The mains inlet and gas coupling of a benchtop curing unit need a flat seat on its round rear wall.

- Wall: vertical axis, outside radius 221 mm, with an opening 54 mm wide and 100 mm high, centred 95 mm above the bench.
- The wall has four 4.5 mm holes, 15 degrees to either side of the opening's centre line, 47 and 143 mm above the bench.
- IEC 60320 C14 inlet: body 27 x 47 mm, flange 49 x 58 mm, centre 117 mm above the bench, M3 screws 20 mm to each side.
- Gas bulkhead: M14 thread, 17 mm hexagon, centre 59 mm above the bench.
- An M4 earth stud between them, 80 mm above the bench, needs bare metal.
- Free wall: from 30 to 187 mm above the bench and 23 degrees to each side, where air vents begin.
- Load: plugs and hoses pushed in and pulled out by hand.
- 60 pieces per year.

The inlet's flange is flat and 49 mm wide, while the wall is round. A plain flat plate touching the wall in the middle would stand 221 x (1 - cos 15°) = 7.5 mm off it at the screws.

So the plate has a flat middle 58 mm wide and two wings bent back by 15 degrees. Each wing touches the wall along its line of screws, which pull it tight without bending the plate.

It is 2 mm 5052, laser-cut with all its holes and given two bends of 2 mm inside radius, an alloy that folds without cracking. No tool has to be made for 60 a year.

At 120 mm high it overlaps the opening by 10 mm above and below. Near the bends a gap of up to 1.9 mm to the wall remains.

Inlet, earth stud and bulkhead all sit in the flat middle, clear of the bends. The plate is left unpainted, so the earth washers meet bare aluminium.

The model, in build123d:

```python
"""Rear plate. Flat in the middle; each wing touches the round wall along its screws.

The origin is the opening's centre on the wall's outside, 95 mm above the bench; y is up, z out of the wall.
"""

from math import cos, radians, sin, tan
from build123d import *

def polar(r, angles):
    return [(r * cos(radians(a)), r * sin(radians(a))) for a in angles]


def corners(x, y):
    return [(-x, -y), (x, -y), (x, y), (-x, y)]


CLEAR = {3: 3.4, 4: 4.5, 5: 5.5}  # clearance holes
SHELL_R = 221
WALL = 2
REAR_Z = 95
REAR_H = 120
REAR_ANGLE = 15
REAR_WING = 38
REAR_FLAT = SHELL_R * tan(radians(REAR_ANGLE / 2))
REAR_SCREW_Y, REAR_EARTH_Y = 48, -15
INLET_Y = 22
INLET_CUT = (27.5, 47.5)
INLET_EAR = 20
INLET_SCREWS = [(x, INLET_Y) for x in (-INLET_EAR, INLET_EAR)]
BULKHEAD_Y = -36
BULKHEAD_HOLE_D = 14.2
REAR = Pos(0, SHELL_R, REAR_Z) * Rot(0, 0, 180) * Rot(90, 0, 0)
REAR_SCREWS = [Rot(0, 0, a) * REAR * Pos(0, y) for a, y in corners(REAR_ANGLE, REAR_SCREW_Y)]


def rear_openings():
    with BuildSketch() as s:
        with Locations((0, INLET_Y)):
            RectangleRounded(*INLET_CUT, 1)
        for d, places in ((CLEAR[3], INLET_SCREWS), (CLEAR[4], [(0, REAR_EARTH_Y)]), (BULKHEAD_HOLE_D, [(0, BULKHEAD_Y)])):
            with Locations(*places):
                Circle(d / 2)
    return s.sketch


(x, z), = polar(REAR_WING, [-REAR_ANGLE])
with BuildPart() as p:
    with BuildSketch(Plane.XZ):
        with BuildLine():
            FilletPolyline((-REAR_FLAT - x, z), (-REAR_FLAT, 0), (REAR_FLAT, 0), (REAR_FLAT + x, z), radius=WALL)
            offset(amount=WALL, side=Side.LEFT)
        make_face()
    extrude(amount=REAR_H / 2, both=True)
    extrude(rear_openings(), WALL, mode=Mode.SUBTRACT)
    with Locations(*[REAR.inverse() * at for at in REAR_SCREWS]):
        Hole(CLEAR[4] / 2)

result = p.part
```
